In a small camera gimbal, this bracket hangs from the pan motor and carries the roll motor, with about 25 g beyond it. Take the point where the vertical pan axis crosses the level roll axis as datum. The pan motor's face looks down at z 17.5 and the roll motor's back face stands at y 14.6 aft; both motors are 14 mm across, with two M1.6 threads 8.4 mm apart, side by side, and a 3.2 mm hollow shaft for flexes 2.4 mm wide. Pan turns 20° each way, with fixed 2.4 mm posts at x ±10.2, y 3 reaching down to z 15.9 as end stops and a wall at y 18.2. Roll must also stop beyond 20°, against two 2.6 mm ears on the turning side, 7.8 mm from the roll axis and 46° above level, at y 6.8 to 8.1. The ears stand out from the edge of a plate of the same thickness, whose top lies 6.6 mm above the roll axis as far as x ±3.1 and then rounds down at a 3 mm radius. Motor torque peaks at 3 mN m; 50,000 are needed a year.

The load is tiny, but any flexing shows in the picture, so stiffness for little mass decides. I mould an angle in PA6 with 30 % glass, drawn along the roll axis; one slide forms the pan motor's seat and its holes.

The upright is 1.3 mm thick and 13.2 mm wide, just inside the motor's width. Its rear corners swing at a radius of 17.2 mm, 1 mm clear of the wall. The top flange is about as thick, and its edges meet the posts at about 27° of pan. Two ribs, 1.3 mm thick at the upright, brace the corner above the roll motor.

A finger 2.4 mm wide reaches forward from the upright between the two ears, which stop the roll at about 27°. Its underside lies 7.8 mm above the roll axis, so that the rounded shoulder of the ears' plate is still about 0.2 mm clear at the stop. At 7.5 mm the shoulder would meet the finger before the ears do, at about 24°. That is still beyond 20°, but the shoulder would wedge under the finger. Holes of 3.4 mm on both axes, and one more high in the upright, let the flexes through.

The part in CadQuery (millimetres):

```python
"""Pan yoke. An angle from the pan motor's rotor down to the roll motor's stator.

The brief's datum lies at x 0, y 19, z 17 here; y runs aft and z up."""

import cadquery as cq

SIDES = (1, -1)
DECK = 37
PAN_Y, TILT_Y, GIMBAL_Z = 19, 14, 17
GIMBAL_MOTOR_L = 6.5
GIMBAL_HOLES = 8.4
YOKE_T = 1.3
DAMPER_H = 4
PLATE_Z = DECK + DAMPER_H
BRIDGE_Y = TILT_Y + 11.8
PAN_TOP = PLATE_Z - GIMBAL_MOTOR_L
UPRIGHT_Y = BRIDGE_Y + YOKE_T + GIMBAL_MOTOR_L


def across(corners, half=70):
    """A side view (y, z) drawn right across the body."""
    return cq.Workplane("YZ").polyline(corners).close().extrude(half, both=True)


FLEX_WAY = 3.4

back = UPRIGHT_Y + YOKE_T

upright = (
    cq.Workplane("XZ", origin=(0, back, 0))
    .polyline([(6.6, PAN_TOP), (-6.6, PAN_TOP), (-6.6, GIMBAL_Z - 6.6), (6.6, GIMBAL_Z - 6.6)])
    .close()
    .extrude(YOKE_T)
    .edges("|Y").edges("<Z").fillet(6.4)
)

plate = (
    cq.Workplane("XY", origin=(0, 0, PAN_TOP - 3))
    .polyline([(6.2, PAN_Y - 6.4), (6.6, back), (-6.6, back), (-6.2, PAN_Y - 6.4)])
    .close()
    .extrude(3)
    .edges("|Z").edges("<Y").fillet(6)
    .intersect(across([(back, PAN_TOP), (0, PAN_TOP), (0, PAN_TOP - 1.1), (back, PAN_TOP - 1.5)]))
)

yoke = upright.union(plate)

rib = [
    (UPRIGHT_Y + 0.5, PAN_TOP - 0.5),
    (PAN_Y + 3, PAN_TOP - 0.5),
    (PAN_Y + 3, PAN_TOP - 1.8),
    (UPRIGHT_Y + 0.5, PAN_TOP - 9),
]
for side in SIDES:
    web = (
        cq.Workplane("XZ", origin=(side * (4.8 + 6.1) / 2, back, 25))
        .rect(6.1 - 4.8, 50)
        .extrude(back - PAN_Y, taper=1)
    )
    yoke = yoke.union(web.intersect(across(rib)))

# A finger between the ears stops the roll; the shoulder of the ears' plate passes under it
finger = (
    cq.Workplane("ZX", origin=(0, BRIDGE_Y + 0.2, GIMBAL_Z + 9.3))
    .placeSketch(cq.Sketch().rect(3, 2.4).vertices().fillet(0.5))
    .extrude(UPRIGHT_Y + 0.5 - (BRIDGE_Y + 0.2), taper=-1)
)
yoke = yoke.union(finger)

# Pan motor's screws and the way for the flex
top = cq.Workplane("XY", origin=(0, PAN_Y, PAN_TOP))
yoke = yoke.copyWorkplane(top).pushPoints([(side * GIMBAL_HOLES / 2, 0) for side in SIDES]).hole(1.8)
yoke = yoke.copyWorkplane(top).pushPoints([(0, 0)]).hole(FLEX_WAY)

# Roll motor's screws and the ways for the flex
front = cq.Workplane("XZ", origin=(0, UPRIGHT_Y - 1, 0))
yoke = yoke.copyWorkplane(front).pushPoints([(side * GIMBAL_HOLES / 2, GIMBAL_Z) for side in SIDES]).hole(1.8)
yoke = yoke.copyWorkplane(front).pushPoints([(0, GIMBAL_Z), (0, PAN_TOP - 4)]).hole(FLEX_WAY)

result = yoke
```
